- Keeps dust and grit out of a drip tray between uses; opened by hand.
- Datum: the tray's rim plane, at the tray's centre. The rim is 170 mm across.
- Hinge bracket: a flat steel tongue 16 mm wide, with its underside 15.5 mm above the datum. It comes in from one side and ends 36 mm from the centre. Two 4 mm rivets at 60 and 45 mm from the centre. The bracket's side cheeks reach down to the rim 91 mm from the centre.
- Inside the tray, a strainer's lifting tab stands 7 mm above the datum, 81 mm from the centre.
- The lid should close down to about 0.5 mm above the rim.
- Oil, knocks and drops shut; under a roof.
- 8,000 a year.

A flat plate on the rim would hit the strainer's tab, so the lid is a shallow dish. I draw it in one stroke from 1.5 mm DC01 sheet, which forms easily and survives being dropped shut, then trim, pierce and paint it.

It is 170 mm across, like the rim, and so stays 6 mm clear of the hinge bracket's cheeks. The height is 15 mm: with the 0.5 mm gap at the rim, its top meets the bracket's tongue.

The top is flat over a diameter of about 130 mm (140 mm to the corner before rounding), so both rivets, in 4.1 mm holes, sit on flat metal. From there it slopes down to a skirt 7.5 mm high to its unrounded corner, and straight for the lowest 4.4 mm, which stiffens the edge. Over the tab the inside is about 8.4 mm above the rim, 1.4 mm clear.

The outside radii are 5 mm at the skirt and 20 mm at the crown, gentle enough for a single draw.

CAD program (FreeCAD, mm):

```python
"""Lid, shut. Its lower edge is at z = 0, which is 0.5 mm above the tray's rim plane.

The hinge axis is at x = HINGE_X, and RIVET_X counts from there.
"""

import math

import FreeCAD as App
import Part
from FreeCAD import Vector

TRAY_D = 170
HINGE_X = -101
LID_T = 1.5
LID_SKIRT = 7.5
LID_H = 15
LID_FLAT_D = 140
RIVET_X = (41, 56)
RIVET_HOLE = 4.1


def figure(points):
    """A polygon; a third number rounds that corner."""
    corners = [Vector(p[0], 0, p[1]) for p in points]
    arcs, ends = [], []
    for i, corner in enumerate(corners):
        if len(points[i]) < 3:
            arcs.append(None)
            ends.append((corner, corner))
            continue
        radius = points[i][2]
        back = (corners[i - 1] - corner).normalize()
        ahead = (corners[(i + 1) % len(corners)] - corner).normalize()
        half = back.getAngle(ahead) / 2
        start = corner + back * (radius / math.tan(half))
        end = corner + ahead * (radius / math.tan(half))
        middle = corner + (back + ahead).normalize() * (radius / math.sin(half) - radius)
        arcs.append(Part.Arc(start, middle, end).toShape())
        ends.append((start, end))
    edges = []
    for i, arc in enumerate(arcs):
        if arc:
            edges.append(arc)
        edges.append(Part.LineSegment(ends[i][1], ends[(i + 1) % len(ends)][0]).toShape())
    return Part.Face(Part.Wire(edges))


def lid_form(inset, foot=0):
    """Half section of the lid's outside, or of a face so far within it, down to z = foot."""
    r, flat = TRAY_D / 2 - inset, LID_FLAT_D / 2
    slope = (LID_H - LID_SKIRT) / (TRAY_D / 2 - flat)
    sink = inset * (1 + slope ** 2) ** 0.5
    return [(0, foot), (r, foot), (r, LID_SKIRT + inset * slope - sink, 5 - inset), (flat - (sink - inset) / slope, LID_H - inset, 20 - inset), (0, LID_H - inset)]


lid = figure(lid_form(0)).revolve(Vector(0, 0, 0), Vector(0, 0, 1), 360)
cavity = figure(lid_form(LID_T)).revolve(Vector(0, 0, 0), Vector(0, 0, 1), 360)
rivet_holes = [Part.makeCylinder(RIVET_HOLE / 2, LID_H, Vector(HINGE_X + x, 0, 0)) for x in RIVET_X]

result = lid.cut(cavity).cut(rivet_holes)
Part.show(result)
```
